- Hangs the starboard lamp under an underwater vehicle's deck, and lets it be aimed by hand.
- Datum: the lamp's axis, level and pointing ahead; the deck's underside is 91 mm above it.
- The lamp has a flat, 32 mm from its axis, facing inboard and 30° upward. An M8 bolt square to that flat clamps the lamp and is its pivot.
- The lamp must stop at 0 and 60° of swing, from ahead to down and inboard. A step on it, 13.05 mm ahead of the bolt, is there to be met.
- Two M6 screws come down through the deck straight above the axis, 16 and 37 mm ahead of the bolt.
- The lamp weighs about 0.7 kg; allow 21 N for jerks.
- Salt water, 40 a year.

The flat fixes the plane, so the post is a plate lying in it, 30° off vertical, with its top bevelled to meet the deck. It is milled from 20 mm aluminium and hard anodised.

The load is tiny: 21 N on about 80 mm bends the plate with 1 MPa. The deck screws set the thickness. Their holes run upright through a leaning plate, so a 17 mm deep hole drifts 8.5 mm across it. It ends nearly 3 mm short of the lamp's face, whatever the thickness; 20 mm leaves 4.5 mm of metal inboard of its mouth.

Round the 8.2 mm bolt hole the post narrows to a 26 mm tongue. It has two straight edges, each 13 mm from the bolt and 60° apart, with a round between them. The lamp's step lands on one edge at each end of its swing. Above the tongue the plate widens 45 mm ahead, to reach both deck screws.

The part in CadQuery (millimetres):

```python
"""Starboard lamp post: the port one mirrored, so here x points astern from the bolt."""

import math
import cadquery as cq

Z = cq.Vector(0, 0, 1)
PITCH = {3: 0.5, 4: 0.7, 5: 0.8, 6: 1, 8: 1.25, 10: 1.5, 12: 1.75}  # ISO coarse threads

DECK_Z = 345  # underside
LAMP_Z = 254
LAMP_FLAT = 32
LAMP_LEAN = 60
LAMP_SWING = 60
LAMP_TONGUE = 13
LAMP_POST_T, LAMP_POST_NOSE, LAMP_POST_STEP, LAMP_POST_SCREWS = 20, 45, 52, (16, 37)
LAMP_POST_UP = cq.Vector(0, math.sin(math.radians(LAMP_LEAN)), math.cos(math.radians(LAMP_LEAN)))  # the vehicle's z, as the post is drawn
LAMP_POST_TOP = LAMP_POST_UP * (DECK_Z - LAMP_Z) - Z * LAMP_FLAT

# The tongue is round about the bolt between its two stop edges.
slant = math.tan(math.radians(LAMP_SWING / 2))
top = math.ceil(LAMP_POST_TOP.dot(LAMP_POST_UP) / LAMP_POST_UP.y) + 1
corners = [
    (LAMP_TONGUE, -LAMP_TONGUE / slant, 4),
    (-LAMP_TONGUE, -LAMP_TONGUE * slant, LAMP_TONGUE),
    (-LAMP_TONGUE, LAMP_POST_STEP, 7),
    (-LAMP_POST_NOSE, LAMP_POST_STEP, 10),
    (-LAMP_POST_NOSE, top, 0),
    (LAMP_TONGUE, top, 0),
]

# Drawn flat on the face that the lamp lies against: y points up the slant.
post = cq.Workplane("XY").polyline([(x, y) for x, y, _ in corners]).close().extrude(LAMP_POST_T)
for x, y, radius in corners:
    if radius:
        post = post.edges(cq.selectors.NearestToPointSelector((x, y, LAMP_POST_T / 2))).fillet(radius)

# The top lies flat under the deck
deck = cq.Plane(origin=LAMP_POST_TOP, xDir=(1, 0, 0), normal=LAMP_POST_UP)
post = post.cut(cq.Workplane(deck).rect(200, 200).extrude(50))

# Bolt hole
post = post.cut(cq.Workplane("XY").circle(8.2 / 2).extrude(LAMP_POST_T))

# Tapped M6 holes for the deck screws
screws = cq.Workplane(deck).pushPoints([(-ahead, 0) for ahead in LAMP_POST_SCREWS])
post = post.cut(screws.circle((6 - PITCH[6]) / 2).extrude(-17))
post = post.cut(screws.circle(6 / 2).extrude(-14))

result = post
```
